People lift this pool robot by its nose, with 120 N, while it is still full of water. The nose covers the slanted front of the hood and must continue the hood's curved outline, about 290 mm wide. Work on the joint plane, which leans back 37° from upright, with v up the slope from its origin and w outward. The origin lies 159 mm ahead of the robot's middle and 145 mm above the floor. The hood offers screw holes at ±112 mm across for v = 15 and 75, and ±68 mm for v = 94. Behind v = 80 to 120 it has a hand pocket 108 mm wide. A light window, trapped between nose and hood, shows through a slot 10 mm wide from v = -16 to 44. A separate grip piece will be welded under the handle's bar, at v = 100 and w = 19.5. Air must not stay trapped, and the part lives in sun and chlorine. 20,000 a year.

It is seen, gripped and sunlit, so it is moulded in ASA with 2.5 mm walls, as a shallow tray that opens toward the hood. As drawn, the wall thins to 1.8 mm beside the hand opening, where the arch's face bends near v = 90; the inner bend must move from v = 89.5 to 92.3 to give 2.5 mm there before the mould is cut. All openings form along w, so the mould needs no slides.

The handle is an arch that rises to v = 120 and fades into both sides, which spreads the lift over the width. Below it is the hand opening, 110 mm wide at the top and 90 mm at the bottom, with a raised frame round it. The bar is hollow and open underneath for the core; the welded grip closes it, and lifting presses that grip into place.

Six bosses take the hood's screws: 120 / 6 = 20 N each, before prying, which a test must cover.

The light slot sits in a recess 1.5 mm wider all round. Notches in the cheeks at the bar's ends let the air out as the robot sinks, save about 1 ml on each side that lies above them. The closed bar keeps about 8 ml more. Those 10 ml lift by 0.1 N, against the 2.5 N that the flooded robot weighs in water, so it still sinks, but as drawn the part misses the need that no air stays trapped. Before the mould is cut, the notches must be deepened along w to the inside of the arch's face, past the grip's ends, so that the sides open into the bar. The bar needs a slot through its face at mid-width, 12 mm along the bar and 4 mm wide, centred on v = 115, where its hollow is highest. Both form along w. The 120 N lift must be tested with them.

The model, in build123d:

```python
"""Nose."""

import functools
import math
from build123d import *

WALL, DRAFT, LEAST_DRAFT = 2.5, 1, 0.6
BOSS = 7.4
PILOT = 2.8
DECKLINE = 130
HOOD_HALF, LEAN, SHOULDER, CROWN = 147.5, 3.5, 14, 3.5
PROFILE = [(-181, 100), (-177.5, 126), (-169, 156), (-154, 187), (-136, 212), (-120, 227.5), (-104, 236), (-85, 238.5), (-55, 238.5),
           (-20, 236.5), (30, 228), (80, 210), (125, 182), (155, 151), (171, 130), (188, 100)]
NOSE_RAKE, NOSE_LIP = 37, -24
SEAM = Plane(origin=(0, -159, 145), x_dir=(1, 0, 0), z_dir=(0, -math.cos(math.radians(NOSE_RAKE)), math.sin(math.radians(NOSE_RAKE))))
BROW_FACE, BROW_TOP, BROW_HALF = 23, 120, 104
GRIP_LOW = 65
GRIP_HIGH = 100
GRIP_HALF_LOW = 45
GRIP_HALF_HIGH = 55
GRIP_FALL = 4
GRIP_RAKE = 28
GRIP_HALF = 54.3
GRIP = Plane(origin=(0, GRIP_HIGH, BROW_FACE - 3.5), x_dir=(1, 0, 0), z_dir=(0, math.sin(math.radians(GRIP_RAKE)), math.cos(math.radians(GRIP_RAKE))))  # the bar's underside, in the nose's frame
LIGHT_AT, LIGHT_L, LIGHT_W, BEZEL = 14, 60, 10, 1.5
NOSE_SCREWS = [(s * x, v) for s in (1, -1) for x, v in ((112, 15), (112, 75), (68, 94))]
CUT = Mode.SUBTRACT
CLIP = Mode.INTERSECT
FAR = 400


def tan(degrees):
    return math.tan(math.radians(degrees))


def cone(d, z0, z1, draft=DRAFT):
    """A round boss or hole along z: d across at z0, narrowing by the draft toward z1."""
    base = Plane((0, 0, z0), z_dir=(0, 0, z1 - z0))
    if not draft:
        return Solid.make_cylinder(d / 2, abs(z1 - z0), base)
    return Solid.make_cone(d / 2, d / 2 - abs(z1 - z0) * tan(draft), abs(z1 - z0), base)


def pilot(mouth, bottom, d=PILOT):
    """The cored hole for a tapping screw."""
    return cone(d, mouth, bottom, LEAST_DRAFT)


def block(x0, x1, y0, y1, z0, z1, draft=0, r=0):
    """A pad, rib or pocket with corners r: these sizes at z0, narrowing by the draft toward z1."""
    with BuildPart() as pad:
        for z, less in ((z0, 0), (z1, abs(z1 - z0) * tan(draft))):
            with BuildSketch(Plane.XY.offset(z)), Locations(((x0 + x1) / 2, (y0 + y1) / 2)):
                size = abs(x1 - x0) - 2 * less, abs(y1 - y0) - 2 * less
                RectangleRounded(*size, r - less) if r else Rectangle(*size)
        loft(ruled=True)
    return pad.part.solid()


def between(*outlines):
    """A drafted body through (z, corners) outlines."""
    return Solid.make_loft([Wire.make_polygon([(x, y, z) for x, y in corners]) for z, corners in outlines], ruled=True)


def prism(corners, z0, z1, plane=Plane.XY):
    return Solid.extrude(Face(Wire.make_polygon([plane.from_local_coords((x, y, z0)) for x, y in corners])), plane.z_dir * (z1 - z0))


def hood_wall(inset):
    """All that lies within the hood's leaning sides."""
    half = lambda z: HOOD_HALF - inset - (z - DECKLINE) * tan(LEAN)
    return prism([(-half(95), 95), (half(95), 95), (half(270), 270), (-half(270), 270)], -FAR, FAR, Plane.XZ)


def skin_section(x, inset, steps=48):
    line = Edge.make_spline([(x, y, z) for y, z in PROFILE])
    points = [line.position_at(k / steps) + line.tangent_at(k / steps).cross(Vector(1, 0, 0)) * inset for k in range(steps + 1)]
    first, last = Vector(x, points[0].Y, 96), Vector(x, points[-1].Y, 96)
    return Wire([Edge.make_spline(points, parameters=[k / steps for k in range(steps + 1)]), Edge.make_line(points[-1], last), Edge.make_line(last, first), Edge.make_line(first, points[0])])


@functools.cache
def skin(inset=0.0):
    """The outer body of nose, hood and lid, or what lies so far inside it."""
    with BuildPart() as body:
        add(Solid.make_loft([skin_section(x, inset + (CROWN if x else 0)) for x in (-155, 0, 155)]))
        add(hood_wall(inset), mode=CLIP)
        fillet([e for e in body.edges() if e.length > 420], SHOULDER - inset)
    return body.part.solid()


@functools.cache
def brow(inset):
    """The handle's arch, in the nose's frame: it rises from the nose's top edge and fades out to both sides."""
    def section(x):
        fade = (x / BROW_HALF) ** 2
        top, face, r = BROW_TOP - inset - 17 * fade, BROW_FACE - inset - 9 * fade ** 2, 9 - inset
        points = [(72, -3), (72, face - 5), (92 - inset, face), (top - r, face), (top - r * 0.293, face - r * 0.293), (top - 0.2, face - r), (top + 0.4, -3)]
        p = [Vector(x, v, w) for v, w in points]
        return Wire([*[Edge.make_line(p[k], p[k + 1]) for k in (0, 1, 2)], Edge.make_three_point_arc(*p[3:6]), Edge.make_line(p[5], p[6]), Edge.make_line(p[6], p[0])])
    return Solid.make_loft([section(BROW_HALF * k / 3) for k in range(-3, 4)])


def grip_window(more):
    """The hand opening in the nose's frame; its floor falls a little toward the hood."""
    def outline(w):
        low, top = GRIP_LOW - more * 1.25 + (BROW_FACE - w) * tan(NOSE_RAKE - GRIP_FALL), GRIP_HIGH + more + (w - BROW_FACE) * tan(DRAFT)
        half = lambda v: GRIP_HALF_LOW + more + (v - GRIP_LOW) * (GRIP_HALF_HIGH - GRIP_HALF_LOW) / (GRIP_HIGH - GRIP_LOW) + (w - BROW_FACE) * tan(DRAFT)
        return w, [(-half(low), low), (half(low), low), (half(top), top), (-half(top), top)]
    return between(outline(-1), outline(BROW_FACE + 4))


def under_bar():
    """The fingers' way under the handle's bar, and the notches by which the air leaves the nose."""
    ends = lambda half, v0, v1: [(-half, v0), (half, v0), (half, v1), (-half, v1)]
    way = between((-1, ends(GRIP_HALF + 0.25, GRIP_HIGH - 2, BROW_TOP + 2)), (BROW_FACE, ends(GRIP_HALF, GRIP_HIGH - 2, BROW_TOP + 2))) & block(-FAR, FAR, -FAR, FAR, 0, -FAR).moved(GRIP.location)
    return way.fuse(block(-GRIP_HALF - 5, GRIP_HALF + 5, GRIP_HIGH + 6, GRIP_HIGH + 11, -1, 5, 2)).solid()


def light_slot(more, w0, w1, draft=0):
    half = LIGHT_W / 2 + more
    return block(-half, half, LIGHT_AT - LIGHT_L / 2 - more, LIGHT_AT + LIGHT_L / 2 + more, w0, w1, draft, half - 0.6)


@functools.cache
def nose_skin(inset=0.0):
    return skin(inset).transform_shape(SEAM.forward_transform)


def nose_outline():
    return block(-HOOD_HALF - 1, HOOD_HALF + 1, NOSE_LIP, 200, 0, 30, DRAFT, 24)


with BuildPart() as outside:
    add(nose_skin())
    add(brow(0))
    add(between(*[(w, [(-GRIP_HALF_LOW - more, GRIP_LOW - more), (GRIP_HALF_LOW + more, GRIP_LOW - more), (GRIP_HALF_HIGH + more, 96), (-GRIP_HALF_HIGH - more, 96)])
                  for w, more in ((BROW_FACE - 4.5, 9), (BROW_FACE - 0.2, 3))]))  # raised frame round the opening
with BuildPart() as room:
    add(nose_skin(WALL))
    add(brow(WALL))
    add(grip_window(WALL), mode=CUT)
    add([block(s * (GRIP_HALF - 0.3), s * (GRIP_HALF + WALL + 0.3), GRIP_HIGH - 1, BROW_TOP + 2, BROW_FACE + 1, -1, LEAST_DRAFT) for s in (1, -1)], mode=CUT)  # cheeks at the bar's ends
with BuildPart() as bosses:
    with Locations(*NOSE_SCREWS):
        add(cone(BOSS + 0.4, 30, 0, LEAST_DRAFT))
        add(pilot(0, 30), mode=CUT)
with BuildPart() as nose:
    add(outside.part)
    add(room.part, mode=CUT)
    add(bosses.part & nose_skin(WALL / 2).fuse(brow(WALL / 2)))
    add(nose_outline(), mode=CLIP)
    add([grip_window(0), under_bar(), light_slot(0, 0, 30), light_slot(BEZEL, 0, 30, -DRAFT).cut(nose_skin(WALL / 2))], mode=CUT)

result = nose.part
```
